A conveyor's toothed-belt drive runs on the outside of its side plate, at hand height, and needs covering. You do the face; a colleague does the rim that closes it toward the side plate all round.

Seen from outside, from the roller's axis, x away from the conveyor's free end and y up:
- pulleys at (0, 0) and (40, -75), flanges 36 across, on shafts that reach 27 mm out from the side plate
- two spacers with M4 threads, 40 mm tall, at (118, -40) and (-8, -50)
- side plate: from x -23, between y 21 and -126
- a speed controller from x 147 on

People lean on this end of the conveyor, so no sharp corners. It comes off to change the belt. One a machine, twelve a year.

No finger may reach the pulleys, and nothing loads the cover but a knock. A flat piece of 1.21 mm DC01 is enough, because the rim welded round its edge stiffens it. It is laser-cut, and painted white after welding.

The face is 160 x 147 mm. In height it matches the side plate, so the rim faces the plate all round. In length it runs from the plate's end at x -23 to x 137, which takes in both pulleys and both spacers and leaves 10 mm to the speed controller.

The corners have a 12 mm radius, kind to hands and easy for a rim to follow.

Two 4.5 mm holes match the spacers, so two M4 screws free the whole cover. On the 40 mm spacers it stands 13 mm clear of the shafts.

The part in build123d (millimetres):

```python
"""Drive cover. Its origin is the middle of its outer face, at (57, -52.5) from the roller's axis.

z points to the side plate, so the rim goes on the face at z = 1.21; seen from outside, x runs to the left.
"""

from build123d import *

UP = (0, 0, 1)


def both(v):
    return (-v, v)


GA18 = 1.21
CLEAR = {3: 3.4, 4: 4.5, 5: 5.5, 6: 6.6, 8: 9, 10: 11, 12: 13.5, 16: 17.5}  # ISO 273, medium
HEAD_Y = -1305
SIDE_H = 42
HEAD_PLATE_Y = (-1328, -1031)
DRIVE_PLATE = (240, -126)  # its apron, from the outer end and below the roller
DRIVE_COVER = 160
DRIVE_COVER_R = 12
STANDOFFS = [(118, -40), (-8, -50)]
HIGH = (Align.CENTER, Align.CENTER, Align.MAX)


def facing(points, way):
    return Locations(*[Plane(point, z_dir=way).location for point in points])


def holes(points, way, d, depth):
    """Holes into a face that looks along way. A tapped hole is drawn at its thread's size."""
    with facing(points, way):
        Cylinder(d / 2, depth, align=HIGH, mode=Mode.SUBTRACT)


def plate(xs, ys, t, corner=2):
    with BuildSketch() as outline:
        with Locations((sum(xs) / 2, sum(ys) / 2)):
            RectangleRounded(xs[1] - xs[0], ys[1] - ys[0], corner)
    extrude(outline.sketch, amount=t)


COVER_H = SIDE_H / 2 - DRIVE_PLATE[1]
COVER_AT = (HEAD_PLATE_Y[0] - HEAD_Y + DRIVE_COVER / 2, SIDE_H / 2 - COVER_H / 2)

with BuildPart() as cover:
    plate(both(DRIVE_COVER / 2), both(COVER_H / 2), GA18, DRIVE_COVER_R)
    holes([(x - COVER_AT[0], z - COVER_AT[1], GA18) for x, z in STANDOFFS], UP, CLEAR[4], GA18)

result = cover.part
```
